Six wheel axles of a sewer crawler are linked, three a side, by gears in a closed case. This gear sits on each axle. Distances run outward from the inner bearing's face.
- Axle: 12 mm, with a 20 mm shoulder at 9.5 mm. The gear is held lengthwise between bearing and shoulder.
- The bearing's inner ring is 15.8 mm across; the outer ring must not be touched.
- Key: 4 × 4 × 8 mm, centred at 4.8 mm, standing 1.5 mm out of the axle.
- Mating idlers: module 1, 40 teeth, at 40 mm centres, teeth from −0.5 to 5.5 mm. The ratio is 1:1.
- Room: 21.7 mm radius up to 6.5 mm, then a 30 mm bore.
- Torque: 2.5 N m, 5 N m peak, both ways.
- Length between its two end faces held within 0.05 mm, since it sets the axle's end float.
- 1,200 a year.

A 1:1 ratio at 40 mm centres fixes 40 teeth of module 1. The choices left are the face, the hub and the steel.

At 5 N m a tooth carries 5 / 0.02 = 250 N. A 5 mm face puts about 130 MPa at the root, so 16MnCr5, hobbed and case-hardened, has ample reserve and a hard flank. The teeth run from 0.5 to 5.5 mm, inside the idlers' width.

The 8 mm key is longer than the teeth are wide, so a 20 mm hub carries on to the axle's shoulder. The key's 4 mm straight part presses with 833 N / (4 × 1.5 mm), about 140 MPa. The hub leaves 2.3 mm over the keyway.

On the bearing side a 14.5 mm collar stands out 0.5 mm, so that only the inner ring is touched. The bore is 12.03 mm and is ground after hardening. Tumbling takes off the burrs, and blackening finishes the gear.

The model, in CadQuery:

```python
"""Axle gear, about Z. Z runs outward from the crawler's mid-plane: the inner bearing's face lies at z = 26."""

import math
import cadquery as cq

SPUR_MODULE = 1
SPUR_TEETH = 40
GEAR_BORE = 12.03
CASE_FLOOR = 25
CASE_FACE = 32.5
AXLE_SPUR_FROM = CASE_FLOOR + 1.5
SPUR_TO = CASE_FACE - 1
AXLE_BEARING = (12, 24, 6)
AXLE_BEARING_AT = 20
COLLAR_D = 14.5
GEAR_HUB_D = 20
GEAR_HUB_TO = 35.5
GEAR_HUB_FROM = AXLE_BEARING_AT + AXLE_BEARING[2]
GEAR_KEY = (4, 8, 30.8)
KEY_DEPTH, KEY_HEIGHT = {3: 1.8, 4: 2.5, 6: 2.5}, {3: 3, 4: 4, 6: 4}  # DIN 6885, by width; the 6 mm key is the low one of part 3


def keyway_to(width, bore):
    return bore / 2 - KEY_DEPTH[width] + KEY_HEIGHT[width] + 0.2


def keyway(width, bore):
    return cq.Workplane("XY").box(keyway_to(width, bore), width, 600, centered=(False, True, True))


def tooth_half_angle(module, teeth, r):
    """Half a 20 degree involute tooth at radius r, with 0.08 module of backlash."""
    pitch_r, pressure = module * teeth / 2, math.radians(20)
    roll = math.acos(min(pitch_r * math.cos(pressure) / r, 1))
    return (math.pi / 2 - 0.08) / teeth + math.tan(pressure) - pressure - math.tan(roll) + roll


def gear_outline(module, teeth, z):
    pitch_r, step = module * teeth / 2, 2 * math.pi / teeth
    root, foot, tip = pitch_r - 1.25 * module, pitch_r - module, pitch_r + module

    def at(k, r, side):
        a = k * step + (side * tooth_half_angle(module, teeth, r) if side else 0)
        return r * math.cos(a), r * math.sin(a)

    outline = cq.Workplane("XY", origin=(0, 0, z)).moveTo(*at(0, foot, -1))
    for k in range(teeth):
        outline = (
            outline.threePointArc(at(k, pitch_r, -1), at(k, tip, -1))
            .threePointArc(at(k, tip, 0), at(k, tip, 1))
            .threePointArc(at(k, pitch_r, 1), at(k, foot, 1))
            .threePointArc(at(k + 0.5, root, 0), at(k + 1, foot, -1))
        )
    return outline.close()


def make_axle_gear():
    spur = gear_outline(SPUR_MODULE, SPUR_TEETH, AXLE_SPUR_FROM).extrude(SPUR_TO - AXLE_SPUR_FROM)
    hub = (
        cq.Workplane("XZ")
        .polyline([
            (0, GEAR_HUB_FROM),
            (COLLAR_D / 2, GEAR_HUB_FROM),
            (COLLAR_D / 2, SPUR_TO),
            (GEAR_HUB_D / 2 + 0.8, SPUR_TO),
            (GEAR_HUB_D / 2, SPUR_TO + 0.8),
            (GEAR_HUB_D / 2, GEAR_HUB_TO - 0.3),
            (GEAR_HUB_D / 2 - 0.3, GEAR_HUB_TO),
            (0, GEAR_HUB_TO),
        ])
        .close()
        .revolve(360, (0, 0, 0), (0, 1, 0))
    )
    return (
        spur.union(hub)
        .faces(">Z").workplane(origin=(0, 0, GEAR_HUB_TO)).hole(GEAR_BORE)
        .faces(">Z").edges(cq.selectors.RadiusNthSelector(0)).chamfer(0.3)
        .cut(keyway(GEAR_KEY[0], AXLE_BEARING[0]))
    )


result = make_axle_gear()
```
